The surgeon at a robot's console works four foot switches and two push buttons, which need a sloping floor under the desk; 20 are wanted a year. The console's steel floor is the height datum. The part fastens to it with two M5 screws, 400 mm apart. A cross bar stands 399 mm further from the seat, and its front face takes two more M5 screws, 310 mm up and also 400 mm apart. The cabinet is 566 mm wide inside. The switches are 88 × 72 mm, stand in two rows of two, and each has two M5 threads 48 mm apart along the slope and a lead that leaves from below. The buttons have M12 threads and go to the left of the switches. A foot may push with 300 N anywhere on a switch.

One bent sheet can be floor, slope and back wall at once, so dirt has fewer joints to collect in. I take 4 mm of 5052-H32, which bends without cracking, at an inside radius of 6 mm.

From the seat's side, a short flat lip takes the floor screws. Then 341 mm of slope rise at 11.5°, a steeper strip follows, and an upright wall ends above the cross bar. The slope holds both rows of switches, with 7 mm between them. Treated as a beam on its two bends, it sees 300 × 341 / 4 = 25,600 N mm; if only 200 mm of the width helps, that is 48 MPa, and it gives by about 3 mm.

The width leaves 1 mm at each side of the cabinet. Every switch gets two 5.5 mm screw holes and a 6 mm hole for its lead; the buttons get 12.25 mm holes.

The model, in build123d:

```python
"""Foot tray. The top of the console's floor is at z = 100, and x runs toward the seat."""

import math
from functools import cache
from build123d import *

CLEAR = {2: 2.4, 2.5: 2.9, 3: 3.4, 4: 4.5, 5: 5.5, 6: 6.6, 8: 9, 10: 11, 12: 13.5, 16: 17.5}  # ISO 273 medium
COVER_WALL, LEAN = 3, 3  # thermoformed covers: wall, and the draft of their upright faces
PANEL_PLAY = 0.25
COLUMN_X = (-175, 150)
COLUMN_HALF = 215
POD_X = (-176, -435)
POD_HALF = 190
HANDLE_PATH = [(-115, 1000), (-370, 1000), (-465, 820), (-115, 820)]
MAST_X = (-110, -10)
HANDLE_T = 8
BRACKET_T = 4
FLOOR_X, FLOOR_HALF, FLOOR_TOP, FLOOR_T, FLOOR_RIM = (20, 1400), 283, 100, 8, 45
CABINET_SIDE = [(-5, 52, 10), (755, 52, 10), (755, 108, 12), (600, 245, 25), (558, 790, 14), (138, 751, 32)]
TRAY_T = 4
TRAY_PATH = [(885, FLOOR_TOP + TRAY_T / 2), (854, FLOOR_TOP + TRAY_T / 2), (520, 170), (475, 245), (475, 430)]
CARRIER_X = (428, 438)
HAND_ROOT = (492, 150, 651)
ADD = Mode.ADD
CUT = Mode.SUBTRACT
X = Vector(1, 0, 0)
Z = Vector(0, 0, 1)
HERE = Location()
STANDING = (Align.CENTER, Align.CENTER, Align.MIN)
FRONT = Plane.YZ  # a front view: y and z, its normal along x
SIDE = Plane.XZ  # a side view: x and z as drawn, its normal along -y


def aim(point, way):
    """A frame at point whose z runs along way."""
    way = Vector(way).normalized()
    across = Z if abs(way.X) > 0.9 else X
    return Plane(Vector(point), across - way * across.dot(way), way).location


def spot(frame, *point):
    return (frame * Pos(*point)).position


def heading(frame, way):
    return spot(frame, *way) - frame.position


def grid(xs, ys, zs):
    xs, ys, zs = (v if isinstance(v, (tuple, list)) else [v] for v in (xs, ys, zs))
    return [Vector(x, y, z) for x in xs for y in ys for z in zs]


def both(size, about=0):
    return about - size, about + size


def shifted(points, step):
    return [Vector(p) + step for p in points]


def rods(d, points, way, length, mode=ADD, at=HERE):
    with Locations(*(at * aim(p, way) for p in points)):
        Cylinder(d / 2, length, align=STANDING, mode=mode)


def holes(d, points, way, depth, at=HERE):
    rods(d, points, way, depth, CUT, at)


def outline(corners, plane=Plane.XY):
    """A face through corners (u, v) or (u, v, radius)."""
    ring = [(plane.from_local_coords(c[:2]), c[2] if len(c) > 2 else 0) for c in corners]
    net, edges = control_points(ring), []
    for k, (a, corner, b, weight) in enumerate(net):
        if ring[k][1]:
            edges.append(Edge.make_three_point_arc(a, (a + b + corner * 2 * weight) / (2 + 2 * weight), b))
        if (b - net[(k + 1) % len(net)][0]).length > 1e-5:
            edges.append(Edge.make_line(b, net[(k + 1) % len(net)][0]))
    return Face(Wire(edges))


def plate(corners, low, high, plane=Plane.XY, mode=ADD):
    """That outline, extruded from low to high along the plane's normal."""
    extrude(outline(corners, plane.offset(low)), high - low, dir=plane.z_dir, mode=mode)


def control_points(ring):
    """For each corner (point, radius) of a ring: where its arc starts, the corner, where it ends, and the arc's weight."""
    count, net = len(ring), []
    sides = [[ring[(k + step) % count][0] - p for step in (-1, 1)] for k, (p, _) in enumerate(ring)]
    halves = [math.radians(a.get_angle(b)) / 2 for a, b in sides]
    runs = [r / math.tan(half) for (_, r), half in zip(ring, halves)]
    for k, ((p, r), (a, b)) in enumerate(zip(ring, sides)):
        run = r and runs[k] * min(1, 0.98 * a.length / (runs[k] + runs[k - 1]), 0.98 * b.length / (runs[k] + runs[(k + 1) % count]))
        net.append((p + a.normalized() * run, p, p + b.normalized() * run, math.sin(halves[k])))
    return net


def fold(path, t, r, span, plane):
    """Sheet of thickness t along a middle line, bent with the inside radius r, over a span of the plane's normal."""
    points, left, right = [Vector(p) for p in path], [], []
    for k, p in enumerate(points):
        ways = [Z.cross(points[j + 1] - points[j]).normalized() for j in (k - 1, k) if 0 <= j < len(points) - 1]
        a, b = ways[0], ways[-1]
        step, turn = (a + b) * (t / 2 / (1 + a.dot(b))), math.copysign(t / 2, a.cross(b).Z)
        left.append((*tuple(p + step)[:2], (r + t / 2 - turn) * (len(ways) - 1)))
        right.append((*tuple(p - step)[:2], (r + t / 2 + turn) * (len(ways) - 1)))
    plate(right + left[::-1], *span, plane)


def between(x, xs, values):
    return values[0] + (values[1] - values[0]) * (x - xs[0]) / (xs[1] - xs[0])


def side_wall(rim_x, half, way, side):
    """A frame on the outer face of a U's side wall, at its rim: x runs along the wall, z out of it."""
    along = Vector(way * math.cos(math.radians(LEAN)), -side * math.sin(math.radians(LEAN)))
    return Plane((rim_x, side * half, 0), along, along.cross(Z) * (-side * way)).location


def wall_points(rim_x, half, way, side, run, heights, out=0):
    wall = side_wall(rim_x, half, way, side)
    return [spot(wall, run, 0, out) + Z * z for z in heights], heading(wall, Z)


HANDLE_RUN, HANDLE_Z = 150, (HANDLE_PATH[0][1], HANDLE_PATH[-1][1])


def u_path(back, rim_x, half, way, t, run):
    """The middle line of a U-bracket whose legs lie against a cover's side walls."""
    corner, tip = (wall_points(rim_x, half, way, 1, r, [0], -COVER_WALL - t / 2)[0][0] for r in (0, run))
    y = between(back, (corner.X, tip.X), (corner.Y, tip.Y))
    return [(tip.X, -tip.Y), (back, -y), (back, y), (tip.X, tip.Y)]


def cover_bracket_path():
    """Cranked, so that only its legs' ends lie against the front cover."""
    half = [(MAST_X[0] - BRACKET_T / 2, 150), *u_path(20, 0, COLUMN_HALF, 1, BRACKET_T, 110)[2:]]
    return [*((x, -y) for x, y in half[::-1]), *half]


SHEETS = {
    "cover bracket": (cover_bracket_path(), BRACKET_T, 4, both(15), Plane.XY),
    "handle bracket": (u_path(COLUMN_X[0] - HANDLE_T / 2, POD_X[0], POD_HALF, -1, HANDLE_T, HANDLE_RUN + 20), HANDLE_T, 10, (HANDLE_Z[1] - 13, HANDLE_Z[0] + 13), Plane.XY),
}
TIES = grid(TRAY_PATH[-1][0] - TRAY_T / 2 - 10, 0, 410) + grid(190, 0, 660) + grid(52, 0, FLOOR_TOP + 12)
HOOD_AT = Pos(CABINET_SIDE[-1][0] + 12, 0, CABINET_SIDE[-1][1] + 1.2) * Rot(0, -math.degrees(math.atan2(790 - 751, 558 - 138)), 0)
TRAY_FOOT = grid(872, both(200), FLOOR_TOP)
TRAY_SLOPE = aim((TRAY_PATH[2][0], 0, TRAY_PATH[2][1]), (TRAY_PATH[2][1] - TRAY_PATH[1][1], 0, TRAY_PATH[1][0] - TRAY_PATH[2][0])) * Pos(0, 0, TRAY_T / 2)
PEDALS, TRAY_BUTTONS = {"Yellow pedal": grid(50, both(60), 0), "Blue pedal": grid(145, both(55), 0)}, grid((130, 165), -190, 0)
BACK_PATH = [(88, FLOOR_TOP + 1), (12, FLOOR_TOP + 1), tuple(spot(HOOD_AT, -8, 0, -1))[::2], tuple(spot(HOOD_AT, 34, 0, -1))[::2]]


def l_bracket(reach, rise, width):
    """Hole patterns lie at the origin, and at rise on the leg; reach is to the leg's inner face."""
    return [(-width / 2, 1.5), (reach + 1.5, 1.5), (reach + 1.5, rise + width / 2)], 3, 3, both(width / 2), SIDE


YOKES = {"root bracket": (HAND_ROOT[0] - CARRIER_X[1] - 3, 18, 36), "root yoke": (29, 18, 36), "wrist yoke": (58, 42, 22), "wrist bow": (42, 40, 22)}
SHEETS |= {name: l_bracket(*sizes) for name, sizes in YOKES.items()}
SHEETS |= {
    "floor beam": ([(side * (FLOOR_HALF - FLOOR_T / 2), z) for side, z in ((-1, FLOOR_RIM), (-1, FLOOR_TOP - FLOOR_T / 2), (1, FLOOR_TOP - FLOOR_T / 2), (1, FLOOR_RIM))], FLOOR_T, 12, FLOOR_X, FRONT),
    "back panel": (BACK_PATH, 2, 3, both(FLOOR_HALF - 1), SIDE),
    "foot tray": (TRAY_PATH, TRAY_T, 6, both(FLOOR_HALF - 1), SIDE),
}
TIE_SCREWS = grid(10, both(200), 0)


@cache
def make_foot_tray():
    with BuildPart() as tray:
        fold(*SHEETS["foot tray"])
        holes(CLEAR[5], TRAY_FOOT, Z, TRAY_T)
        holes(CLEAR[5], shifted(TIE_SCREWS, TIES[0]), X, TRAY_T)
        holes(CLEAR[5], [p + q for points in PEDALS.values() for p in points for q in grid(both(24), 0, 0)], -Z, TRAY_T, TRAY_SLOPE)
        holes(6, sum(PEDALS.values(), []), -Z, TRAY_T, TRAY_SLOPE)
        holes(12 + PANEL_PLAY, TRAY_BUTTONS, -Z, TRAY_T, TRAY_SLOPE)
    return tray.part


result = make_foot_tray()
```
